The camera of a pipe robot tilts between two fork arms. On one side its twelve leads, each 0.8 mm thick, must pass through the pivot itself. Design that pivot; distances run outward from the camera's centre.

- The camera holds a ball bearing of 12 mm bore, from 26 to 31 mm, and a lip seal for a 14 mm shaft, from 31 to 35 mm. It swings 110 degrees each way. The camera's cavity ends at 25 mm.
- The fork arm runs from 36 to 48 mm, with a 14 mm bore and three M3 threads on a 20 mm circle in its outer face.
- The pivot goes in from outside, stays still in the arm, and keeps the camera from sliding outward.
- A cover over the arm leaves a round space 30 mm across and 9 mm deep. The leads turn there and need the outer 4 mm.
- Gas at up to 2 bar is inside, water at 10 m outside. Knocks put about 100 N on the pivot.
- Quantity: 120 a year.

Leads, bearing, seal and arm all share one axis, so the pivot is a stepped tube, turned from stainless steel 304, which the seal can run on without rusting.

The bore is 8 mm, room for the twelve leads and a protecting sleeve. Outside, an 11.99 mm journal slides into the bearing. At 31.05 mm it steps up to 13.98 mm for the lip seal and the arm. That shoulder sits 0.05 mm from the bearing and stops the camera moving outward.

An O-ring groove at 41 mm seals the tube in the arm. It leaves a 1.85 mm wall, and 100 N on a tube this short gives only a few MPa.

The 28 mm flange takes the three M3 screws. It is only 3 mm thick, so with low screw heads it fills under 5 mm of the 9 mm space and leaves the leads their room to turn.

The part in FreeCAD (millimetres):

```python
"""Cable trunnion."""

import FreeCAD as App
import Part
from FreeCAD import Vector
from math import cos, radians, sin

EDGE = 0.3
JOURNAL, SLIDE, END_FLOAT = 0.01, 0.02, 0.1  # JOURNAL goes on a shaft under a ball bearing (k6) or off a pin that stands still (g6), SLIDE comes off under a seal or hub
CLEAR = {1.6: 1.8, 2: 2.4, 2.5: 2.9, 3: 3.4, 4: 4.5, 5: 5.5, 6: 6.6, 8: 9}  # ISO 273 medium
GROOVE = {1.5: (2.1, 1.15), 2: (2.7, 1.55)}  # O-ring cord: groove width and depth, 23% squeeze
BEARINGS = {"6001": (12, 28, 8), "6004": (20, 42, 12), "6801": (12, 21, 5), "6804": (20, 32, 7), "6901": (12, 24, 6)}  # ISO 15
FORK_SIDE = 48
TRUNNION_D = 12
TRUNNION_SEAT = 14
KNOB_D = 28
KNOB_PCD = 20
TRUNNION_BORE = 8
TRUNNION_FLANGE_T = 3
TRUNNION_GROOVE = 41
TILT_BEARING = 26
CAMERA_POCKET = (50, 58, 5.5)
Z = Vector(0, 0, 1)


def polar(r, angle):
    return (r * cos(radians(angle)), r * sin(radians(angle)))


def circle_of(pcd, count):
    return [polar(pcd / 2, 360 * k / count) for k in range(count)]


def ring(inner, outer, start, end):
    base = Vector(0, 0, start)
    return Part.makeCylinder(outer / 2, end - start, base).cut(Part.makeCylinder(inner / 2, end - start, base))


KNOB_SCREWS = circle_of(KNOB_PCD, 3)
TRUNNION_SHOULDER = TILT_BEARING + BEARINGS["6801"][2] + END_FLOAT / 2


def trunnion(flange, tip, bore):
    """The flanged pin of both trunnions. It slides into its bearing, and its shoulder holds the camera between the arms."""
    hole = bore / 2
    journal = (TRUNNION_D - JOURNAL) / 2
    seat = (TRUNNION_SEAT - SLIDE) / 2
    knob = KNOB_D / 2
    top = FORK_SIDE + flange

    # half section, with the outer corners chamfered
    points = [
        (hole + EDGE, tip),
        (journal - EDGE, tip),
        (journal, tip + EDGE),
        (journal, TRUNNION_SHOULDER),
        (seat - EDGE, TRUNNION_SHOULDER),
        (seat, TRUNNION_SHOULDER + EDGE),
        (seat, FORK_SIDE),
        (knob - EDGE, FORK_SIDE),
        (knob, FORK_SIDE + EDGE),
        (knob, top - EDGE),
        (knob - EDGE, top),
        (hole + EDGE, top),
        (hole, top - EDGE),
        (hole, tip + EDGE),
    ]
    profile = Part.makePolygon([Vector(x, 0, z) for x, z in points + points[:1]])
    pin = Part.Face(profile).revolve(Vector(0, 0, 0), Z, 360)

    screws = [Part.makeCylinder(CLEAR[3] / 2, flange, Vector(x, y, FORK_SIDE)) for x, y in KNOB_SCREWS]
    return pin.cut(screws)


def make_cable_trunnion():
    width, depth = GROOVE[1.5]
    pin = trunnion(TRUNNION_FLANGE_T, CAMERA_POCKET[0] / 2, TRUNNION_BORE)
    return pin.cut(ring(TRUNNION_SEAT - 2 * depth, TRUNNION_SEAT + 1, TRUNNION_GROOVE, TRUNNION_GROOVE + width))


result = make_cable_trunnion()
Part.show(result)
```
